An aircraft servo's output lever turns ±50° and drives a rod held by an M3 screw at a radius chosen at installation, from 25.4 to 40.6 mm in steps of about 5 mm. The rod's line lies 5.6 mm in front of the lever's face. At the worst angle it pulls 256 N along the lever and 134 N across at the inner radius, and 103 N along and 84 N across at the outer. The lever sits on a 17.44 mm boss against a flange of 28.6 mm, with four M2.5 threads at 11.3 mm radius, a quarter turn apart. From the flange forward there is room for 3.8 mm, up to a cross pin's hole. The maker needs 400 a year.

The rod pulls beside the lever, so out-of-plane bending sets the thickness. At 3 mm, the rod's line is 7.1 mm from mid-thickness. At the inner hole 256 × 7.1 / 23 mm³ gives 79 MPa, and at the outer hole 103 × 7.1 / 9.4 mm³ gives 78 MPa, well within 6061-T6. At 2 mm the stress would be about double.

That near-equal stress comes from the taper. The outline runs tangent from a head of 16 mm radius to a tip 7.4 mm wide, 44 mm out, so width follows load.

Four holes of 3.1 mm at 5.08 mm pitch give the choice of radius. Four 2.7 mm holes fit the flange in any quarter turn.

The profile is laser-cut from sheet. The 17.5 mm bore, which centres the arm, and the holes are finished in a jig, because a loose rod screw would show as play in the controls.

The model, in FreeCAD:

```python
"""Crank arm."""

import FreeCAD as App
import Part
from FreeCAD import Vector
from math import acos, atan2, cos, degrees, hypot, radians, sin


def polar(radius, angle):
    return Vector(radius * cos(radians(angle)), radius * sin(radians(angle)), 0)


M25_CLEAR = 2.7
ARM_T = 3
ARM_R = 16
ARM_TIP = 44
ARM_TIP_W = 7.4
ARM_HOLE_R, ARM_HOLE_PITCH, ARM_HOLES, ARM_HOLE_D, ARM_SCREW_R = 25.4, 5.08, 4, 3.1, 11.3
BOSS_D = 17.5
LINK_HOLES = [Vector(ARM_HOLE_R + k * ARM_HOLE_PITCH, 0, 0) for k in range(ARM_HOLES)]

tip = Vector(ARM_TIP, ARM_TIP_W / 2, 0)
touch = degrees(atan2(tip.y, tip.x) + acos(ARM_R / hypot(tip.x, tip.y)))

arc = Part.Arc(polar(ARM_R, touch), polar(ARM_R, 180), polar(ARM_R, -touch)).toShape()
sides = Part.makePolygon([polar(ARM_R, -touch), Vector(tip.x, -tip.y, 0), tip, polar(ARM_R, touch)])
outline = Part.Wire([arc] + sides.Edges)
arm = Part.Face(outline).extrude(Vector(0, 0, ARM_T))

tip_edges = [e for e in arm.Edges
             if abs(e.CenterOfMass.x - ARM_TIP) < 0.01 and abs(e.Length - ARM_T) < 0.01]
arm = arm.makeFillet(1, tip_edges)

holes = [Part.makeCylinder(BOSS_D / 2, ARM_T + 2, Vector(0, 0, -1))]
for k in range(4):
    holes.append(Part.makeCylinder(M25_CLEAR / 2, ARM_T + 2, polar(ARM_SCREW_R, k * 90) + Vector(0, 0, -1)))
for p in LINK_HOLES:
    holes.append(Part.makeCylinder(ARM_HOLE_D / 2, ARM_T + 2, p + Vector(0, 0, -1)))

result = arm.cut(Part.makeCompound(holes))
Part.show(result)
```
